Low-voltage wires cross the top of an air duct in a chiller. A 0.5 mm plastic film lies on the duct's top edges and closes it, and the duct's walls have raw cut edges. Design a support that carries the wires over. Datum: mid-width, front edge of the sheet-metal cover, bench; x right, y back, z up.

The duct's outer faces are at y 25.5 and 158.5, its top edges at z 286, and it runs from x −50 to 88. M3 threads lie at z 280.5: in the front wall at x −39 and 64, in the rear wall at x −39. The front wall also has 4.2 mm round posts at x −28 and 72, z 267.

Keep the middle free: sensors and a lagged cold plate stand in x −31 to 62, y 74 to 110. A lagged hose, 27 thick, leaves it rearward at x 28.5, z 301, then slants left and crosses the rear wall at x 12, where its lagging reaches left to x −3.

Wires cross the front wall along its whole length, but the rear wall only left of x −5. They are tied to stick-on mounts 12.5 mm square. A power lead also crosses the rear wall, at x 45 to 80, but hangs free: its lowest wires pass 6 mm above the edge, in a sleeve. 2,000 a year.

The free middle and the hose leave a C: a front strip 135 × 45 mm, a rear strip 42 × 45 mm, and an 11 mm arm that joins them at the left. It is 1.5 mm 5052 aluminium, laser-cut and bent, then tumbled so that no burr meets a wire.

Each strip turns down 21.5 mm outside its wall. The wires then run over a smooth bend of 3 mm outer radius, 2 mm above the duct's cut edge. The strips are wide enough for the stick-on mounts, and the front flange offers a second face for them.

The flanges stand 0.4 mm off the walls, 0.8 mm in all. Tray and duct are each bent twice, and each may stray 0.4 mm in width; with 0.15 mm a side, the tightest pair would lack 0.5 mm and jam. The front screws draw the front flange to its wall, so the whole gap, 0 to 1.6 mm, lies at the rear, where M3 washers fill it at the screw. Two notches in the front flange, 4.5 mm wide, sit on the posts and hold the tray's front at its height. The rear can sag 1.5 mm onto the film, and a front bend 1° out moves the rear hole 2.3 mm. So the two front screws go in first, and the rear flange is then moved by hand until its hole meets the thread. The screw holes are 4 mm, to allow for the difference between posts and threads. Inner corners have a 4 mm radius.

CAD program (OpenSCAD, mm):

```openscad
// Wire tray. It bridges the duct's top, round the sensors; its two bends lead the wires over the duct's cut edges

$fn = 96;
eps = 0.01;

T = 1.5;
BEND_R = 1.5;
M3_CLEAR = 3.4;
M3_CLINCH = 4.2;
STANDOFF_H = 8;
HALF_W = 98;
FAN_Y = 92;
PLENUM = 17;
FILTER_T = 8;
MODULE_T = 4;
SINK_L = 120;
SINK_T = 7.5;
FIN_H = 47;
FIN_L = SINK_L;
PLATE_T = 12;
SINK_END = -SINK_L / 2;
WEB_X = SINK_END - PLENUM;
SINK_FACE = PLATE_T / 2 + MODULE_T;
CORE_X = HALF_W - FILTER_T - T - FIN_L / 2;
SHROUD_HALF = SINK_FACE + SINK_T + FIN_H + 0.5;
SHROUD_L = PLENUM + FIN_L - 0.5;
BOARD_HOLES = [100, 70];
BOARD_X = 22;
CONTROL_Z = 232;
TRAY_Z = 288;
TRAY_LEG = 20;
TRAY_FRONT = 45;
TRAY_ARM = 11;
TRAY_REAR = 42;
TRAY_SCREW_Z = 280.5;
TRAY_PLAY = 0.4;  // off each wall, as tray and duct may each stray 0.4 in width
NOTCH_PLAY = 0.15;  // on each side of a post; the screw holes have twice as much all round
CORNER_R = 4;

left = CORE_X + WEB_X + BEND_R;
half = SHROUD_HALF + T + TRAY_PLAY - BEND_R;
front_w = SHROUD_L - BEND_R;
screws = [[-39, -1], [64, -1], [-39, 1]];  // x, side


// The flat sheet, from x = 0 and centred on y. Only the four corners that face the free middle are round.
module sheet() {
    m = 2 * CORNER_R;  // margin that keeps the outline's own corners sharp
    intersection() {
        translate([0, -half]) square([front_w, 2 * half]);
        offset(r = CORNER_R) offset(r = -2 * CORNER_R) offset(delta = CORNER_R)
            union() {
                translate([-m, -half - m]) square([m + TRAY_ARM, 2 * (half + m)]);
                translate([-m, -half - m]) square([m + front_w, m + TRAY_FRONT]);
                translate([-m, half - TRAY_FRONT]) square([m + TRAY_REAR, m + TRAY_FRONT]);
            }
    }
}

// A bend and its straight leg, down from the sheet's edge at y = 0, z = 0
module flange(width, leg) {
    translate([0, 0, -BEND_R]) rotate([90, 0, 90]) linear_extrude(width) {
        intersection() {
            difference() {
                circle(BEND_R + T);
                circle(BEND_R);
            }
            square(BEND_R + T);
        }
        translate([BEND_R, -leg]) square([T, leg]);
        translate([-eps, BEND_R]) square([eps, T]);
    }
}

difference() {
    union() {
        translate([left, FAN_Y, TRAY_Z]) {
            linear_extrude(T) sheet();
            mirror([0, 1, 0]) translate([0, half, 0]) flange(front_w, TRAY_LEG);
            translate([0, half, 0]) flange(TRAY_REAR, TRAY_LEG);
        }
    }

    for (p = screws)
        translate([p[0], FAN_Y + p[1] * (half + BEND_R + T / 2), TRAY_SCREW_Z])
            rotate([90, 0, 0])
                cylinder(r = M3_CLEAR / 2 + 2 * NOTCH_PLAY, h = T + 2 * eps, center = true);

    // two notches seat it on the front wall's posts
    for (s = [-1, 1])
        translate([BOARD_X + s * BOARD_HOLES[0] / 2,
                   FAN_Y - SHROUD_HALF - STANDOFF_H / 2,
                   CONTROL_Z + BOARD_HOLES[1] / 2])
            cube([M3_CLINCH + 2 * NOTCH_PLAY, STANDOFF_H, M3_CLINCH], center = true);
}
```
